A drone's folding arm is locked by a thumb-worked lever on top of its joint. The lever turns on an upright shoulder screw, 6 mm thick and 6 mm long; take that pivot as datum, with x outward along the arm. On the inner half of the joint stands a catch whose far face lies at x -31, from y -3 to 6. On the outer half a stop block fills x -19 to -12, y -3.3 to 4.3. Both rise 5.6 mm above the pivot's seat. A 7 mm coil spring at x 21, 25 mm below the seat, starts at y -17.5 and has 16.5 mm of fitted length toward -y. The joint's round body, 21 mm in radius, has its axis under the pivot, 25 mm down. The lever must pull the joint free of play and hold 250 N in a jolt. Dust, spray and gloves are normal; 20,000 a year.

Play is taken up by a wedge. The hook's face, about 31 mm from the pivot, departs by 6° from a circle round it, so the spring turns the hook deeper until the joint's faces meet. At 6° friction keeps it from backing out, and wear only lets it go further in.

The lever is a 5.6 mm plate, notched round catch and stop; 11° of travel frees the hook and brings the plate against the stop. Beyond the pivot a paddle hangs down beside the joint, where a thumb presses it toward the tube. The spring stands behind it in a shallow seat with a flat floor.

250 N pulls about 11 mm beside the middle of the hook's arm, 13 mm wide at its narrowest, which gives some 21 MPa. Glass-filled nylon bears that, and moulding forms wedge, notch and paddle at once. The mould needs only one side pin, for the spring's seat.

The part in CadQuery (millimetres):

```python
"""Latch A. The origin lies on the arm's axis, where the joint's faces meet; the pivot stands at x 22, y 0, and its seat at z 25."""

from math import cos, radians, sin, tan
import cadquery as cq

CORE_DRAFT = 2
MOULD_DRAFT = 1
LATCH_X = 22
LATCH_Z = 25
LATCH_T = 5.6
LATCH_PIN_L = 6
HOOK_R, HOOK_AT, HOOK_WEDGE = 31.16, 184.2, 6  # from the latch's pin to where its hook bears, and the slope of the hook's face
SPRING_X = 43
SPRING_TO = -34
SPRING_D = 7


def outline(corners):
    """A sketch of the corners (x, y, radius)."""
    points = [cq.Vector(x, y, 0) for x, y, _ in corners]
    sketch = cq.Sketch().face(cq.Wire.makePolygon(points, close=True))
    for x, y, r in corners:
        if r:
            sketch = sketch.reset().vertices(cq.selectors.NearestToPointSelector((x, y, 0))).fillet(r)
    return sketch.reset()


def peg(at, along, length, d, draft=0):
    """A round boss or core of diameter d at its root."""
    return cq.Workplane(obj=cq.Solid.makeCone(d / 2, d / 2 - length * tan(radians(draft)), length, cq.Vector(*at), cq.Vector(*along)))


def hook_point(a):
    r = HOOK_R * (1 - radians(a) * tan(radians(HOOK_WEDGE)))
    return LATCH_X + r * cos(radians(HOOK_AT + a)), r * sin(radians(HOOK_AT + a))


wedge = [hook_point(a) for a in (8, 2, -2, -8)]
plate = [(-23, -19.5, 6), (14, -19.5, 4), (20, -37, 3), (54, -37, 2), (54, -29, 3), (34, -14, 8), (32, 11, 7), (4, 11, 1), (4, 7.5, 0.8), (12, 7.5, 1),
         (12, -4.1, 1), *[(x, y, r) for (x, y), r in zip(wedge, (0.8, 0, 0, 0.5))], (-11, 2, 0.5), (-23, -9, 1.5)]

part = cq.Workplane("XY", origin=(0, 0, LATCH_Z + 0.1)).placeSketch(outline(plate)).extrude(LATCH_T, taper=MOULD_DRAFT)

post = (
    cq.Workplane("XY", origin=(38, -34.6, LATCH_Z + 0.1))
    .transformed(rotate=(180, 0, 0))
    .placeSketch(cq.Sketch().rect(28, 4.4).vertices().fillet(1.5).reset())
    .extrude(LATCH_Z + 0.1 + 8, taper=0.8)
)

pin_hole = peg((LATCH_X, 0, LATCH_Z + LATCH_PIN_L), (0, 0, -1), LATCH_PIN_L, 6.3, 0.6)
spring_seat = peg((SPRING_X, SPRING_TO, 0), (0, 1, 0), 3, SPRING_D + 0.5, -CORE_DRAFT)  # cored with a flat floor

result = part.union(post).cut(pin_hole).cut(spring_seat)
```
